An omni wheel has three rows of five free rollers. Two of this part carry one row, so a wheel takes six. Measure from the axle's axis and the row's mid plane.

1. Roller axes lie in the mid plane, 36 mm out, 72° apart.
2. Each roller is a barrel 22 mm across, 13.5 mm at its ends and 39 mm long. Its core has 11 mm flanges, 41 mm over their faces, and turns on a 3 × 48 mm pin. Core and star each vary by ±0.2 mm in length.
3. The axle is 12 mm. Three M4 screws on a 28 mm circle run through the whole wheel.
4. Rows are 23 mm apart, each turned 24° from the next.
5. A 15 mm washer on the axle's end bears 5.5 mm from the outer row's mid plane.
6. The tread's radius is 47 mm; stay inside 46.5 mm.
7. A wheel carries 80 N and drives with 32 N, in wood dust.
8. 9,000 a year.

Two identical halves that meet on the mid plane can trap the pins in half-round grooves. The mould then opens straight, with no slides, and one tool makes every star. At 9,000 a year, injection moulding in PA6-GF30 suits it.

The roller's room is 41.5 mm long. That leaves 0.5 mm of play, so two mouldings at their limits still don't pinch. Round pads of 8 mm take the flanges: 32 N on 42 mm² is 0.8 MPa.

The grooves are 48.8 mm long, or 48.6 mm in a short moulding, because parallel pins of this length vary by ±0.5 mm: one of 48.5 mm still lies down. A groove of 48.3 mm could come out 0.4 mm too short for it, and the halves wouldn't close. Between the ends of neighbouring grooves 1.1 mm of wall is left.

The screw bosses rise 11.5 mm, half the row pitch, so they meet those of the next row and carry the clamping. Turning a row by one screw hole, 120°, shifts the rollers by 24°, so the stagger needs no second version.

Between ribs up to 9.7 mm high the floor is 2.5 mm thick, with a pocket behind it, which avoids thick sections. The tips' corners reach 46.0 mm and clear the sheet by 1 mm.

CAD program (build123d, mm):

```python
"""Wheel star. Half a row: it lies on the row's mid plane, and two of them trap five pins."""

import math
from build123d import *

def polar(angle, out, across=0.0):
    """The point that lies out along a direction and across to its left."""
    c, s = math.cos(math.radians(angle)), math.sin(math.radians(angle))
    return out * c - across * s, out * s + across * c


def lean(height, degrees):
    return height * math.tan(math.radians(degrees))


WHEEL_R = 47
ROW = 23
ROLLERS, ROLLER_AT, TYRE_L = 5, 36, 39
CORE_L = 41
ROLLER_FLOAT, ROLLER_ROOM = 0.5, 0.6  # end play between two mouldings of +-0.2 each, and the room round a tyre
THRUST_PAD = (8, 1.6)  # (diameter, thickness) round each end of a pin; a roller's flange runs on it
PIN_D, PIN_L = 3, 48
STAR_WEB, STAR_DISH, STAR_RIB, STAR_TIP, STAR_WALL, STAR_RECESS = 8, 5.5, 9.7, 3.5, 2.2, 5.5  # heights from a row's mid plane, except STAR_WALL, which sets the wall round the pocket
STAR_VALLEY, STAR_NECK, STAR_POINT = (24.2, 5), (38, 2), (45.6, 6.4)  # (out, across) of the star's outline
WHEEL_PCD, STAR_BOSS_D, WHEEL_RECESS_D = 28, 8.4, 18
AXLE_D = 12
FAR = 400


def outline(corners, inset=0.0, z=0.0):
    """A face through corners (x, y, radius), counterclockwise, with every side moved in by inset."""
    points, arcs = [Vector(c[0], c[1], z) for c in corners], []
    for k, corner in enumerate(corners):
        before, after = (points[k] - points[k - 1]).normalized(), (points[(k + 1) % len(points)] - points[k]).normalized()
        turn = math.atan2(before.cross(after).Z, before.dot(after))
        inward = Vector(0, 0, 1).cross(before + after).normalized()
        tip = points[k] + inward * (inset / math.cos(turn / 2))
        r = max(corner[2] - math.copysign(1, turn) * inset, 1) if len(corner) > 2 and corner[2] else 0
        run = r * math.tan(abs(turn) / 2)
        arcs.append((tip - before * run, tip + inward * math.copysign(r / math.cos(turn / 2) - r, turn), tip + after * run, r))
    edges = []
    for k, (start, middle, end, r) in enumerate(arcs):
        edges.append(Edge.make_line(arcs[k - 1][2], start))
        if r:
            edges.append(Edge.make_three_point_arc(start, middle, end))
    return Face(Wire(edges))


def stack(corners, *levels):
    """The same outline at several (z, inset): the sections of a drafted body."""
    return [outline(corners, inset, z) for z, inset in levels]


def peg(at, d, root, tip, draft=1.0):
    """An upright boss or core pin that has the diameter d at its tip and grows toward its root."""
    return Solid.make_cone(d / 2 + lean(abs(tip - root), draft), d / 2, abs(tip - root), Plane((at[0], at[1], root), z_dir=(0, 0, tip - root)))


def along_x(points, start=-FAR, end=FAR):
    """A prism of a section (y, z)."""
    return Solid.extrude(Plane.YZ.offset(start) * outline(points), (end - start, 0, 0))


def both_sides_y(half):
    return [*half, *[(-y, *rest) for y, *rest in reversed(half)]]


def tyre_profile(bore, grow=0.0, length=TYRE_L):
    """Half the section of a roller that lies on the wheel's circle; x is its radius and y runs along it."""
    end = math.sqrt(WHEEL_R**2 - (length / 2) ** 2) - ROLLER_AT + grow
    a, b, c, d = (bore, -length / 2), (end, -length / 2), (end, length / 2), (bore, length / 2)
    return Face(Wire([Edge.make_line(a, b), Edge.make_three_point_arc(b, (WHEEL_R - ROLLER_AT + grow, 0), c), Edge.make_line(c, d), Edge.make_line(d, a)]))


def roller_seat():
    """The room that a roller has in its star; it lies along y."""
    return Solid.revolve(tyre_profile(0, ROLLER_ROOM, CORE_L + ROLLER_FLOAT), 360, Axis.Y)


def thrust_pads():
    """A star's halves of the two pads at the ends of that room."""
    (d, t), end = THRUST_PAD, (CORE_L + ROLLER_FLOAT) / 2
    return [Solid.make_cylinder(d / 2, t, Plane((0, side * end, 0), x_dir=(-side, 0, 0), z_dir=(0, side, 0)), 180) for side in (-1, 1)]


def star_plan():
    corners = []
    for k in range(ROLLERS):
        roller, tip = 360 * k / ROLLERS, 360 * (k + 0.5) / ROLLERS
        corners += [polar(roller, STAR_VALLEY[0], side * STAR_VALLEY[1]) for side in (-1, 1)]
        corners += [polar(tip, out, side * across) for side, (out, across) in ((-1, STAR_NECK), (-1, STAR_POINT), (1, STAR_POINT), (1, STAR_NECK))]
    return corners


def star_field():
    """The sunk field between the star's ribs."""
    corners = []
    for k in range(ROLLERS):
        corners += [polar(360 * k / ROLLERS, STAR_VALLEY[0] - 2, side * (STAR_VALLEY[1] + 0.4)) for side in (-1, 1)]
        corners.append(polar(360 * (k + 0.5) / ROLLERS, STAR_NECK[0] - 2.5))
    return corners


def star_pocket():
    """The hollow on the star's hidden side."""
    corners = []
    for k in range(ROLLERS):
        corners += [polar(360 * k / ROLLERS, STAR_VALLEY[0] - STAR_WALL - 0.3, side * (STAR_VALLEY[1] + 0.4)) for side in (-1, 1)]
        corners.append((*polar(360 * (k + 0.5) / ROLLERS, STAR_NECK[0] - 5.5), 1.5))
    return corners


def star_dish(drop=0.0):
    """All that lies under the field, which falls away toward the star's points."""
    profile = [(0, -1), (WHEEL_R, -1), (WHEEL_R, STAR_DISH - drop), (STAR_NECK[0] - 2, STAR_DISH - drop), (STAR_VALLEY[0] + 1, STAR_WEB - drop), (0, STAR_WEB - drop)]
    return Solid.revolve(Plane.XZ * outline(profile), 360, Axis.Z)


def wheel_screws():
    return [polar(120 * k, WHEEL_PCD / 2) for k in range(3)]


with BuildPart() as star:
    loft(stack(star_plan(), (0, 0), (ROW / 2, lean(ROW / 2, 1))), ruled=True)
    crown = [(0, 0), (WHEEL_R, 0), (WHEEL_R, STAR_TIP), (STAR_NECK[0], STAR_RIB), (0, STAR_RIB)]
    revolve(Plane.XZ * outline(crown), Axis.Z, mode=Mode.INTERSECT)
    with BuildPart(mode=Mode.SUBTRACT):  # the field, and the gaps where the ribs run out
        loft(stack(star_field(), (STAR_DISH - 1, 0.05), (ROW / 2, -0.08)), ruled=True)
        gap = both_sides_y([(STAR_VALLEY[1] - 2, STAR_WEB), (STAR_VALLEY[1] + 2, STAR_RIB + 0.3)])
        add([Rot(0, 0, 360 * k / ROLLERS) * along_x(gap, STAR_VALLEY[0] - 4, STAR_VALLEY[0] + 4) for k in range(ROLLERS)])
        add(star_dish(), mode=Mode.SUBTRACT)
    with BuildPart(mode=Mode.SUBTRACT):
        loft(stack(star_pocket(), (0, 0), (STAR_WEB, 0.15)), ruled=True)
        add(star_dish(2.5), mode=Mode.INTERSECT)
        add([peg((0, 0), WHEEL_RECESS_D + 3.4, STAR_WEB, -1), *[peg(at, STAR_BOSS_D, STAR_WEB, -1) for at in wheel_screws()]], mode=Mode.SUBTRACT)
    add([peg(at, STAR_BOSS_D, STAR_WEB - 2, ROW / 2) for at in wheel_screws()])
    add(peg((0, 0), WHEEL_RECESS_D, ROW, STAR_RECESS), mode=Mode.SUBTRACT)
    with Locations(*wheel_screws()):
        Hole(2.2)
    Hole(AXLE_D / 2 + 0.05)
    for k in range(ROLLERS):
        tip = 360 * (k + 0.5) / ROLLERS
        eye = [polar(tip, STAR_NECK[0] + 1.6), polar(tip, STAR_POINT[0] - 1.4, -3.4), polar(tip, STAR_POINT[0] - 1.4, 3.4)]
        loft(stack(eye, (STAR_TIP, 0.06), (STAR_RIB, 0)), ruled=True, mode=Mode.SUBTRACT)
        seat = Rot(0, 0, 360 * k / ROLLERS) * Pos(ROLLER_AT, 0)
        add([seat * pad for pad in thrust_pads()])
        add(seat * roller_seat(), mode=Mode.SUBTRACT)
        with Locations(seat * Rot(90, 0, 0)):
            Cylinder(PIN_D / 2, PIN_L + 0.8, mode=Mode.SUBTRACT)  # a pin's length varies by +-0.5, and the moulding's by +-0.2

result = star.part
```
